The stainless roof of an outdoor high-voltage cabinet must be earthed through a copper bar, and we need the fixing point on its underside. The bar is 40 mm wide and 6 mm thick and lies flat against the point's lower face; an M12 × 30 bolt with a 3 mm conical washer holds it from below. The roof sheet is 4 mm thick and must not be pierced, since rain stands on it. In a fault, up to 25 kA may pass for 3 s. The roof is powder coated with this piece already on it, but the bar's seat has to stay bare and must not rust in damp air. We need 600 a year.

The joint needs bare metal that survives without paint, and a thread that doesn't go through the roof. A plain block of 304, sawn from flat bar, tapped M12 and welded on, does both: the seat is masked during coating and stays bright.

A 40 mm round would support the bar over almost its full width. Less the thread, it would leave π/4 × (40² – 12²) = 1140 mm², or 22 A/mm² at 25 kA. In 3 s that would heat stainless steel by about 260 K. But the current reaches the boss through the 4 mm sheet round its edge, which for such a round is only π × 40 × 4 = 503 mm². That is 50 A/mm², or about 1350 K in 3 s if no heat flows away, which is close to melting.

So the boss is a block 105 × 35 × 25 mm, with its length across the bar, welded to the roof all round with a 4 mm throat. Its edge of 280 mm gives the current 1120 mm² of sheet, which heats by about 270 K. Where the bar lies on it, the block has 40 × 35 – π/4 × 12² = 1290 mm² less the thread, which heats by about 210 K. The joint still needs a fault-current test.

The width is 35 mm because the flange of a cable wireway lies on the roof's underside, 25 mm from the thread's middle. That leaves 7.5 mm for the weld, whose legs are 5.7 mm; a 40 mm block would leave only 5 mm. The boss is welded on before the wireway, while the torch can still reach all round it.

The height is 25 mm. The bolt loses 3 mm to its washer and 6 mm to the bar, so 21 mm enters the thread and its end stops 4 mm short of the roof. The thread runs right through the boss, which is simple to tap, and the unpierced sheet closes it at the top. All outer edges have a 0.5 mm chamfer.

CAD program (FreeCAD, mm):

```python
"""Roof boss."""

import FreeCAD as App
import Part
from FreeCAD import Vector

BOND_BOSS = (105, 35, 25)  # across the bar, along it, and high

length, width, height = BOND_BOSS
edge = 0.5

piece = Part.makeBox(length, width, height, Vector(-length / 2, -width / 2, 0))
piece = piece.makeChamfer(edge, piece.Edges)
piece = piece.cut(Part.makeCylinder(12 / 2, height + 2, Vector(0, 0, -1)))

result = piece
Part.show(result)
```
